This base plate carries everything in an indoor delivery robot. Datum: centre in plan, front toward −y, mm.

- Castors with M10 stems 15 long, nuts 8.4 high: (±53, −166), (±106, 130). Up to 360 N each.
- Wheel-arm mounts at x ±108: M6 at y −90.7 and −119.7, 5 mm dowels at −99.2 and −111.2.
- Posts to a deck 157 above, M6: (±122, 108). The wheel-arm mounts reach up to this deck too, and are screwed to it.
- M4 studs and screws: (±170, ±112), (0, −200), (±101, 58), (±101, 102), (±30, 199). M3: (±27, −65), (±27, −155).
- Passages: driver 14 at (±82, −64), cable bush 16 at (−96, 186).
- Keep clear: tyres beyond x 157, y ±83; arms x 122 to 152, y −90 to 20; motor leads from x 93, y ±40; sensors 52 wide, in to radius 203, at 30° and 140° from the front on both sides.
- Battery, 170 × 230, 4.7 kg, centred at (0, 90).
- A thin plastic cover, inner radius 225.6, needs backing against knocks.
- 300 a year.

One flat plate can meet all these points, so I laser cut it, tap and ream it in a jig, and powder coat it with the threads and dowel holes plugged.

S235, 5 mm thick, gives an M4 thread seven turns and puts the mass low. Aluminium of the same stiffness would be about 7 mm, and the castor's 15 mm stem would then end inside its 8.4 mm nut. With 5 mm it stands 1.6 mm proud.

The outline is a disc of radius 223, 2.6 mm inside the cover, so that a knock lands on steel. Stepped bays free the tyres, arms and motor leads, and four flats at radius 201 free the sensors. Their corners have 3 mm radii.

A window of 130 × 180 under the battery saves 0.9 kg and leaves it at least 20 mm of land all round. Beside the window only 26 mm remains to each arm bay. That is the weakest place, where the deck, tied on by the posts behind and the wheel-arm mounts in front, has to share the bending.

The model, in CadQuery:

```python
"""Bottom plate."""

import math
import cadquery as cq

CLEAR = {3: 3.4, 4: 4.5, 5: 5.5, 6: 6.6, 10: 10.5}  # clearance holes


def mirrored(*points):
    return [(s * x, y) for x, y in points for s in (1, -1)]


def quartered(x, y):
    return mirrored((x, -y), (x, y))


TYRE_D = 165
AXLE_Z = TYRE_D / 2
FRONT_CASTOR, REAR_CASTOR = (53, -166), (106, 130)  # the front pair, which bears the trays and the braking, as far out as it can swivel inside the plastic cover
CASTORS = mirrored(FRONT_CASTOR, REAR_CASTOR)
CASTOR_H = 86
BOTTOM_R, BOTTOM_T, BOTTOM_Z = 223, 5, CASTOR_H  # its edge backs the plastic cover, 2.6 inside the wall
FLOOR = BOTTOM_Z + BOTTOM_T  # top of the bottom plate
POSTS = mirrored((122, 108))
WHEEL_BAY_X, WHEEL_BAY_Y, ARM_BAY_X, ARM_BAY_Y, SHOCK_BAY_X = 153, 99, 91, 46, 120
SONAR_BAY, BATTERY_WINDOW = (60, 201), (130, 180, 20)  # a sonar's bay: its width, and its floor from the axis
DOCK_PORT, DOCK_PORT_D = (-96, 186), 16
ARM_L = 108
ARM_SLOPE = -13
PIVOT = (-ARM_L * math.cos(math.radians(ARM_SLOPE)), AXLE_Z + ARM_L * math.sin(math.radians(ARM_SLOPE)))  # y and z
MOUNT_X = 108
MOUNT_SCREWS, MOUNT_DOWELS = mirrored((14.5, 0)), mirrored((6, 0))  # along y, from the pivot
DOWEL_D = 5
BATTERY_Y = 90
CRADLE_SCREWS = mirrored((101, 58), (101, 102))
BOARD_LIFT = 20
BOARD_EDGE = 5
CONTROL_BOARD = (100, 64)
CONTROL_BOARD_PLACE = cq.Location((0, -110, FLOOR + BOARD_LIFT), (0, 0, 1), -90)
SKIRT_STANDOFFS = [*quartered(170, 112), (0, -200)]
SONARS = (30, -30, 140, -140)
DOCK_BRACKET_SCREWS = mirrored((30, 199))
GAP_POSTS = mirrored((82, -64), (110, 90))  # posts that stand on top of the deck
DRIVER_PORTS, DRIVER_PORT_D = GAP_POSTS[:2], 14  # a driver passes up through these to the screws of the front two, under the deck


def board_holes(size):
    return quartered(size[0] / 2 - BOARD_EDGE, size[1] / 2 - BOARD_EDGE)


def in_plan(place, points):
    return [(place * cq.Location((x, y, 0))).toTuple()[0][:2] for x, y in points]


BOARD_STANDOFFS = in_plan(CONTROL_BOARD_PLACE, board_holes(CONTROL_BOARD))
PIVOT_SCREWS, PIVOT_DOWELS = (mirrored(*[(MOUNT_X, PIVOT[0] + y) for y, _ in places]) for places in (MOUNT_SCREWS, MOUNT_DOWELS))

plate = (
    cq.Workplane("XY")
    .circle(BOTTOM_R)
    .extrude(BOTTOM_T)
    .pushPoints(mirrored((BOTTOM_R, 0)))
    .rect(2 * (BOTTOM_R - WHEEL_BAY_X), 2 * WHEEL_BAY_Y)
    .cutBlind(BOTTOM_T)
    .pushPoints(mirrored((BOTTOM_R, 0)))
    .rect(2 * (BOTTOM_R - ARM_BAY_X), 2 * ARM_BAY_Y)
    .cutBlind(BOTTOM_T)
    .pushPoints(mirrored((BOTTOM_R, -WHEEL_BAY_Y / 2)))
    .rect(2 * (BOTTOM_R - SHOCK_BAY_X), WHEEL_BAY_Y)
    .cutBlind(BOTTOM_T)
)

sonar_bay = (
    cq.Workplane("XY")
    .center(0, -BOTTOM_R)
    .rect(SONAR_BAY[0], 2 * (BOTTOM_R - SONAR_BAY[1]))
    .extrude(BOTTOM_T)
)
for a in SONARS:
    plate = plate.cut(sonar_bay.rotate((0, 0, 0), (0, 0, 1), a))

plate = plate.edges("|Z").fillet(3)

window_x, window_y, window_r = BATTERY_WINDOW
plate = plate.cut(
    cq.Workplane("XY")
    .center(0, BATTERY_Y)
    .rect(window_x, window_y)
    .extrude(BOTTOM_T)
    .edges("|Z")
    .fillet(window_r)
)

for d, places in ((DOCK_PORT_D, [DOCK_PORT]), (DRIVER_PORT_D, DRIVER_PORTS), (CLEAR[10], CASTORS), (CLEAR[6], POSTS + PIVOT_SCREWS), (DOWEL_D, PIVOT_DOWELS),
                  (4, SKIRT_STANDOFFS + CRADLE_SCREWS + DOCK_BRACKET_SCREWS), (3, BOARD_STANDOFFS)):
    plate = plate.cut(cq.Workplane("XY").pushPoints(places).circle(d / 2).extrude(BOTTOM_T))

result = plate
```
